- One of the two levers of hand-held hedge shears; 50,000 a year, used outdoors, to be kept light.
- Datum: pivot axis at x = y = 0, blades toward +y, sliding plane z = 0. The head lies above that plane, the other lever's head below it.
- Blade tang: z 0 to 3.5; its straight sides spread from 32 mm apart at y = 15 toward 41 at its end, y = -23.5, where the corners are rounded to 7 mm. Three tapped M4 holes at radius 20.8, at 90, 240 and 300 degrees from +x, for M4 x 6 pan screws ending at z = 0.6.
- Pivot bolt 7.86 mm; a 17 mm washer bears at z = 6.
- Return spring: 9 mm across, seated at (25, -54, 0), 50 N.
- Latch: turns about an M4 x 12 screw at (12.5, -78.3), head seated at z = 8.6; underside at 4.6, on a 0.6 mm wave washer. It opens by 45 degrees, counter-clockwise seen from +z, until the +y wall of its hollow underside meets a pin on this lever; shut, that wall's inner face passes 5 mm from the screw's axis and falls 23.5 degrees toward +x.
- The other lever's stop lug: 5 mm wide, up to z = 3.2, with round ends centred at radius 29.8, at 285 and 291 degrees. Travel: 30 degrees open, 0.6 past shut.
- Hand: 250 N inward at (70, -179, 37), on a soft moulded grip.

The lever must be stiff, light and full of small seats, so it is die-cast in A380 aluminium and painted. Only the latch's M4 hole is drilled and tapped.

The arm bows out to the hand and cranks up by 20 degrees. Over the grip it is up to 28 mm wide and 17 deep; the casting is cored from the back between ribs, with a recess for the grip.

The head's outer face lies at z = 10. Its tang recess has 0.15 mm of play and is turned 0.35 degrees, so that the flanks carrying the cut touch the tang. The blade screws seat at z = 6.6, which puts their tips at 0.6 and sinks their heads below the face.

A curved groove takes the lug and ends the opening at 30 degrees. A cast pad beside the spring ends the closing.

The latch turns on a cast post, and its screw tightens on the post's end, not on the latch. The post's 1 mm wall carries about 2.6 kN; 1 N·m on the screw gives 1.3 kN.

The model, in build123d:

```python
"""Front handle."""

import math
from functools import cache
from itertools import pairwise
from build123d import *

DRAFT, CORE_DRAFT = 1.5, 2.2
OPENING, OVERTRAVEL = 30, 0.6  # degrees from the latched place to each stop
BLADE_T = 3.5
HALF_W = 16
TANG = [(-HALF_W, 15, 20), (-20.5, -23.5, 7), (20.5, -23.5, 7), (HALF_W, 15, 4)]  # x, y, corner radius
PIVOT_D = 8
SCREW_R, SCREW_ANGLES = 20.8, (90, 240, 300)
SCREWS = [Vector(SCREW_R, 0).rotate(Axis.Z, angle) for angle in SCREW_ANGLES]
SCREW_D = 4
SCREW_L = 6
COUNTERBORE = 9
SCREW_SEAT = SCREW_L + 0.6  # the tip stays short of the shearing plane
TANG_PLAY, TANG_BED = 0.15, 0.35  # the recess is turned by TANG_BED degrees, so that the flanks that carry the cut lie on the tang
LIP_END = 16  # the recess's lips end square here
HEAD_H, ARM_H, ARM_BACK = 10, 10, 7  # from the widest line to the face, and to an arm's back
HEAD_FACE = 0.3  # the heads' inner faces stand back from the shearing plane
WALL, SIDE_WALL, RIB, SKIN, RIM = 2, 2.6, 1.2, 2.5, 1.2  # a rib at its tip; RIM is the rounding of a cored back
CRANK, CRANK_Y, CRANK_R = 20, -62, 80  # the arms bend up, toward +z, behind the spring
BOW_R, BOW_APEX = 295, (71, -208)  # centre line of an arm
NOSE_R, NOSE_Y = 21, 7
SHOULDER = [  # outer edge, inner edge, height of the back, width of the face's outer and inner flank and of the back's flanks
    ((NOSE_R, NOSE_Y), (-NOSE_R, NOSE_Y), HEAD_H, 6, 6, 6),
    ((21.1, 4), (-21.1, 4), HEAD_H, 6, 6, 6),
    ((21.4, -1), (-21.4, -1), HEAD_H, 6, 6, 6),
    ((22.3, -8), (-22.3, -8), HEAD_H, 6, 6, 5.5),
    ((24, -15.5), (-23.5, -16.5), HEAD_H, 6, 6, 4.5),
    ((26.5, -22.5), (-25.3, -28), HEAD_H, 6, 6, 3.5),
    ((29, -29), (-24, -41.5), HEAD_H, 6, 5, 2.2),
    ((32, -35.5), (-15, -54.5), 9, 6, 4, 1.5),
    ((36, -42.5), (0, -63), 8, 6.5, 3.5, RIM),
    ((42, -52.5), (14, -68.8), ARM_BACK, 7.5, 5, RIM),
    ((49, -65), (25.5, -78.5), ARM_BACK, 9.5, 8.5, RIM),
    ((56, -79.5), (33.5, -90.5), ARM_BACK, 11, 11, RIM),
]
ARM = [(21.5, 25.5, RIM), (18.5, 26.5, RIM), (15.5, 27, 2), (12.5, 27.5, 6), (9.5, 27.8, 9), (6.5, 28, 10), (3.5, 28, 10), (0.5, 28, 10),
       (-2, 27.8, 10), (-4, 27.5, 10), (-5.2, 27.3, 10)]  # angle on the bow, width, width of the back's flanks
ARM_W = max(width for _, width, _ in ARM)
BUTT_AT, BUTT_W, BUTT_L = -6.1, 27, 15
GRIP_TOP, GRIP_END = (17.8, 45), (-6.6, -12)  # lines across the arm: angle on the bow, slant
GRIP_SAG, REACH = (0.8, 1.3), 28  # degrees on the bow by which these lines curve up, REACH to each side
ARM_RIBS = [(26, 31), (22, 37)]
GROOVE_W, GROOVES = 4.3, [(-6.4, 16.5, -5.8, 3), (0, 17.2, -6, 5.5), (6.4, 17.9, -6, 3)]  # across, from, to, floor
BUTT_POCKET = [(0.35, 9.5), (0.35, -9.5), (1.55, -5), (1.55, 7)]  # degrees past the grip, across
GATE = (15, 1.8)  # the metal comes in at a flat land on the outer edge, under the grip
LAP_ANGLE, LAP_Y, LAP_GAP, SEAM = 40, -41, 1.5, 0.6  # each head ends on a slant, clear of the other handle's shoulder
PIVOT_BOSS, SCREW_BOSS, NOSE_RIBS = 22, 13, (40, 140)
NECK_POCKET = [(-2.5, -26), (-2.5, -33), (8, -33.5), (17, -26)]  # leaves the neck solid at both ends of the lap
STOP_Y, STOP_PAD = -44.5, (2, 5, 6)  # closing stop
WINDOW_D, SPRING_Y, EDGE_BREAK = 13, -54, 0.7  # the edges of window and seam are broken
POCKET_D, POCKET_DEPTH = 9.3, 25  # spring pockets
LUG_W, LUG_H, LUG_R, LUG_AT, LUG_ARC, LUG_PLAY = 5, 3.5, 29.8, 285, 6, 0.3  # opening stop
PIVOT_SEAT = 6  # of the bolt's head in one handle, and of the washers in the other
WASHER_OD = 17
LATCH_AT = (12.5, -78.3)  # the latch's screw
LATCH_R = 7
LATCH_ROOF = 23.5
LATCH_Z = 4.6
LATCH_WALL = 2
LATCH_SEAT = 4
LATCH_SWING = 45
POST_D = 6.4
COLLAR_D = 8
COLLAR_H = 1
WAVE_OD = 14
WAVE_H = 0.6
SHELF, SHELF_Z, SHELF_T = [(-2, -61, 1), (-2, -84, 1), (17, -84, 5), (20, -67, 1)], LATCH_Z - WAVE_H, 4.2  # under the latch
PIN_D, PIN_H, BOSS_D, BOSS_END = 3, 2.8, 9, -4  # stop pin and screw boss of the latch
PIN_R = (LATCH_R - LATCH_WALL - PIN_D / 2) / math.sin(math.radians(LATCH_SWING - LATCH_ROOF))  # where the open latch's wall meets its stop pin


def tan(degrees):
    return math.tan(math.radians(degrees))


def rise(y):
    """Height of an arm's middle above the shearing plane."""
    run = max(CRANK_Y - y, 0)
    bend = min(run, CRANK_R * math.sin(math.radians(CRANK)))
    return CRANK_R - math.sqrt(CRANK_R**2 - bend**2) + (run - bend) * tan(CRANK)


def lifted(place):
    return Vector(place.X, place.Y, rise(place.Y))


def bow(angle, slant, across):
    """A place beside the arm's centre line."""
    return Vector(BOW_APEX) - (BOW_R, 0) + Vector(BOW_R, 0).rotate(Axis.Z, angle) + Vector(across, 0).rotate(Axis.Z, slant)


def stretch(start, end, margin=0):
    """Corners of the stretch of arm between two lines across it."""
    back = math.degrees(margin / BOW_R)
    start, end = (start[0] - back, start[1]), (end[0] + back, end[1])
    return [bow(*start, REACH), bow(*start, -20), bow(*end, -20), bow(*end, REACH)]


def rows(inset):
    """The handle's sections from the nose to the butt, less inset all round."""
    found = []
    for outer, inner, low, *flanks in SHOULDER:
        step = (Vector(inner) - Vector(outer)).normalized() * inset
        found.append((Vector(outer) + step, Vector(inner) - step, HEAD_H - inset, low - inset, *(max(f - inset, RIM) for f in flanks)))
    ovals = [(angle, width / 2 - inset, max(flank - inset, RIM), 1) for angle, width, flank in ARM]
    for t in map(math.radians, (0, 15, 30, 45, 60, 73, 85)):
        ovals.append((BUTT_AT - math.degrees((BUTT_L - inset) * math.sin(t) / BOW_R), BUTT_W / 2 - inset, ovals[-1][2], math.cos(t)))
    return found + [(bow(angle, angle, half * k), bow(angle, angle, -half * k), *(size * k for size in (ARM_H - inset, ARM_BACK - inset, 0.88 * half, 0.88 * half, flank)))
                    for angle, half, flank, k in ovals]


def section(outer, inner, high, low, outer_flank, inner_flank, back_flank, arch=False):
    """Flat faces between elliptic flanks that lean in from the widest line; an arch runs out through the back."""
    a, b = lifted(outer), lifted(inner)
    across = (b - a) / (inner - outer).length
    lean = across * tan(DRAFT)
    sides = [(Vector(0, 0, high), outer_flank, inner_flank), (Vector(0, 0, -low), back_flank, back_flank)]
    with BuildLine() as outline:
        for up, *widths in sides[:1] if arch else sides:
            flanks = [Bezier(foot, foot + (lean * way * up.length + up) * 0.55, foot + across * way * width * 0.45 + up, foot + across * way * width + up)
                      for foot, way, width in zip((a, b), (1, -1), widths)]
            Line(flanks[0] @ 1, flanks[1] @ 1)
        if arch:
            Polyline(a, a - (lean + (0, 0, 1)) * 14, b + (lean - (0, 0, 1)) * 14, b)
    return Face(outline.wire())


@cache
def body(inset=0, first=0, arch=False):
    """The handle's outer form, or what lies inset below it, from the row first to the butt."""
    with BuildPart() as solid:
        loft([section(*row, arch) for row in rows(inset)[first:]])
    return solid.part


@cache
def grip_room():
    """What a grip takes of its arm: a skin between two drafted steps, and the grooves that key it."""
    with BuildPart() as core:
        add(body(SKIN, len(SHOULDER) - 1))
        for across, start, end, high in GROOVES:
            path = [lifted(bow(angle, angle, across)) + (0, 0, high) for angle in (start, (start + end) / 2, end)]
            floor = Plane(path[0], x_dir=(1, 0, 0), z_dir=(0, tan(CRANK), 1))
            with BuildSketch(floor):
                SlotArc(Edge.make_three_point_arc(*map(floor.to_local_coords, path)), GROOVE_W)
            groove = extrude(amount=18, dir=(0, 0, -1), taper=-CORE_DRAFT, mode=Mode.PRIVATE).solid()
            add(groove.fillet(1, groove.edges().filter_by(floor).group_by(Axis(floor.origin, floor.z_dir))[-1]), mode=Mode.SUBTRACT)
        with BuildSketch(Plane(lifted(bow(0, 0, ARM_W / 2 - SKIN + 0.1)), x_dir=(0, -1, tan(CRANK)), z_dir=(-1, 0, 0))):
            SlotOverall(GATE[0] + 0.8, GATE[1] + 0.8)
        extrude(amount=1.2)
    with BuildPart() as room:
        with BuildLine() as middle:
            top, end = (ThreePointArc([lifted(bow(angle + sag * abs(side), slant, REACH * side)) for side in (1, 0, -1)])
                        for (angle, slant), sag in zip((GRIP_TOP, GRIP_END), GRIP_SAG))
            Line(top @ 0, end @ 0)
            Line(top @ 1, end @ 1)
        extrude(Face(middle.wire()), 15, (0, 0, 1), both=True, taper=-DRAFT)
        add(core, mode=Mode.SUBTRACT)
    return room.part


def bore(at, z, d, depth, draft=0.7):
    """A cored hole from height z that widens toward its mouth."""
    return Solid.make_cone(d / 2, d / 2 + abs(depth) * tan(draft), abs(depth), Plane((*tuple(at)[:2], z), z_dir=(0, 0, depth)))


@cache
def arm():
    """The right arm from nose to butt, with the latch's shelf, cored from behind."""
    ahead, behind, floor = SPRING_Y + POCKET_D / 2 + 1.5, SPRING_Y - POCKET_D / 2 - 1.5, POCKET_DEPTH + RIB  # the walls round the spring
    shoulder = [[(7, ahead), (36, ahead), (23.5, -26.5), (7, -41)],
                [(floor, behind + RIB), (55, behind + RIB), (55, ahead - RIB), (floor, ahead - RIB)],
                [(10, behind), (10, -97), (66, behind)]]
    cells = [[Vector(c) for c in cell] for cell in shoulder]
    cells += [stretch(*pair, RIB / 2) for pair in pairwise([*ARM_RIBS, (GRIP_TOP[0] + 0.3, GRIP_TOP[1])])]
    cells += [[bow(GRIP_END[0] - along, GRIP_END[1], across) for along, across in BUTT_POCKET]]
    with BuildPart() as pockets:  # between the ribs of its back
        backs = [Pos(Z=rise((cell[0].Y + cell[2].Y) / 2) - 13) * rounded([(c.X, c.Y, 2) for c in cell]) for cell in cells]
        extrude([back.face() for back in backs], 28, (0, 0, 1), taper=CORE_DRAFT)
        add(Pos(Z=SIDE_WALL - WALL) * body(SIDE_WALL, 3, arch=True), mode=Mode.INTERSECT)
    with BuildPart() as part:
        add(body())
        revolve(split(section(*rows(0)[0]), Plane.YZ, mode=Mode.PRIVATE).faces(), Axis((0, NOSE_Y, 0), (0, 0, 1)), 180)
        with BuildSketch(Plane.XY.offset(SHELF_Z)):
            add(rounded(SHELF))
        extrude(amount=-SHELF_T, taper=DRAFT)
        add(pockets, mode=Mode.SUBTRACT)
        add([grip_room(), bore((0, SPRING_Y), HEAD_H - EDGE_BREAK, WINDOW_D, 2, 45)], mode=Mode.SUBTRACT)
    return part.part


def rounded(corners):
    """An outline through corners (x, y, radius)."""
    with BuildSketch() as outline:
        Polygon(*[c[:2] for c in corners], align=None)
        for x, y, radius in corners:
            fillet(outline.vertices().sort_by_distance((x, y, 0))[0], radius)
    return outline.sketch


def tang_recess():
    with BuildPart() as recess:
        with BuildSketch(Plane.XY.offset(BLADE_T)):
            add(rounded([(-HALF_W, 32, 1), *TANG, (HALF_W, 32, 1)]))
            offset(amount=TANG_PLAY)
            with Locations((0, LIP_END)):
                Rectangle(2 * NOSE_R, NOSE_R, align=(Align.CENTER, Align.MIN))
        extrude(amount=-BLADE_T - 1, taper=-DRAFT)
    return Rot(Z=-TANG_BED) * recess.part


def spring_pocket(length=POCKET_DEPTH):
    return Pos(POCKET_DEPTH, SPRING_Y) * Rot(Y=-90) * bore((0, 0), 0, POCKET_D, length, 1.2)


@cache
def head_cuts():
    """What is cut from both handles, head on top."""
    slope, face, seam_end = tan(LAP_ANGLE), Plane.XY.offset(HEAD_FACE), (SEAM + 0.5, -90)
    room = [seam_end, (SEAM, LAP_Y - LAP_GAP + SEAM * slope), (40, LAP_Y - LAP_GAP + 40 * slope), (40, 40), (-40, 40), (-40, -90)]  # for the other head
    end = [seam_end, (SEAM, LAP_Y - SEAM * slope), (-40, LAP_Y + 40 * slope), (-40, -90)]  # the head's slanted end, and the seam
    with BuildPart() as cuts:
        for corners, way in ((room, -1), (end, 1)):
            for z, high, taper in ((HEAD_FACE, 15, DRAFT), (way * (HEAD_H - EDGE_BREAK), 2, 45)):  # the wall, then its broken edge
                with BuildSketch(Plane.XY.offset(z)):
                    Polygon(*corners, align=None)
                extrude(amount=way * high, taper=-taper)
            if corners is room:
                fillet(cuts.edges().sort_by_distance((20, LAP_Y + 20 * slope, HEAD_FACE))[0], 1)  # at the neck's root
        with Locations(Rot(Z=OVERTRAVEL / 2) * Pos(1, STOP_Y)):  # the pad of the closing stop stays
            Box(*STOP_PAD, mode=Mode.SUBTRACT)
        with BuildSketch(face):
            with Locations((0, SPRING_Y)):
                Circle(WINDOW_D / 2)
        extrude(amount=12, both=True, taper=-DRAFT)
        add([spring_pocket(), tang_recess(), bore((0, 0), 0, PIVOT_D + 0.3, 12)])
        with BuildSketch(face):  # coring over and behind the tang
            add(rounded([(-HALF_W + 7, 22, 4), *TANG, (HALF_W - 7, 22, 4)]))
            offset(amount=-0.6)
            Circle(PIVOT_BOSS / 2, mode=Mode.SUBTRACT)
            with Locations(*SCREWS):
                Circle(SCREW_BOSS / 2, mode=Mode.SUBTRACT)
            for angle in SCREW_ANGLES + NOSE_RIBS:
                Rectangle(SCREW_R, WALL, rotation=angle, align=(Align.MIN, Align.CENTER), mode=Mode.SUBTRACT)
            Polygon(*NECK_POCKET, align=None)
            for step in (-1.4, 1.4):  # rounds its corners
                offset(amount=step)
        for pocket in extrude(amount=HEAD_H - WALL - HEAD_FACE, taper=CORE_DRAFT, mode=Mode.PRIVATE).solids():
            add(pocket.fillet(0.8, pocket.edges().group_by(Axis.Z)[-1]))
        for at in SCREWS:
            add([bore(at, 0, SCREW_D + 0.2, 8), bore(at, SCREW_SEAT, COUNTERBORE, 6, CORE_DRAFT)])
    return cuts.part


tapped = True

shelf = Plane((*LATCH_AT, SHELF_Z))
with BuildPart() as part:
    add(arm())
    add(head_cuts(), mode=Mode.SUBTRACT)
    with BuildSketch(shelf):  # stop pin of the latch
        with Locations((-PIN_R, 0)):
            Circle(PIN_D / 2)
    extrude(amount=PIN_H)
    for d, high in ((POST_D, WAVE_H + LATCH_SEAT), (COLLAR_D, COLLAR_H), (WAVE_OD, -SHELF_T), (BOSS_D, BOSS_END - SHELF_Z)):  # the latch's post, collar, seat and boss
        with BuildSketch(shelf):
            Circle(d / 2)
        extrude(amount=high, taper=0.7 if high > 0 else DRAFT)
    add([bore(LATCH_AT, SHELF_Z, SCREW_D + 0.2, 6), bore((0, 0), PIVOT_SEAT, WASHER_OD + 0.6, 5, CORE_DRAFT)], mode=Mode.SUBTRACT)
    if tapped:
        with Locations(shelf):
            Hole(SCREW_D / 2, SHELF_Z - BOSS_END)  # M4
    with BuildSketch(Plane.XY.offset(HEAD_FACE)):  # groove of the opening stop
        start, end = LUG_AT - OPENING + math.degrees(LUG_PLAY / LUG_R), LUG_AT + LUG_ARC + OVERTRAVEL
        SlotArc(CenterArc((0, 0), LUG_R, start, end - start), LUG_W + 2 * LUG_PLAY)
    extrude(amount=LUG_H, taper=DRAFT, mode=Mode.SUBTRACT)

result = part.part
```
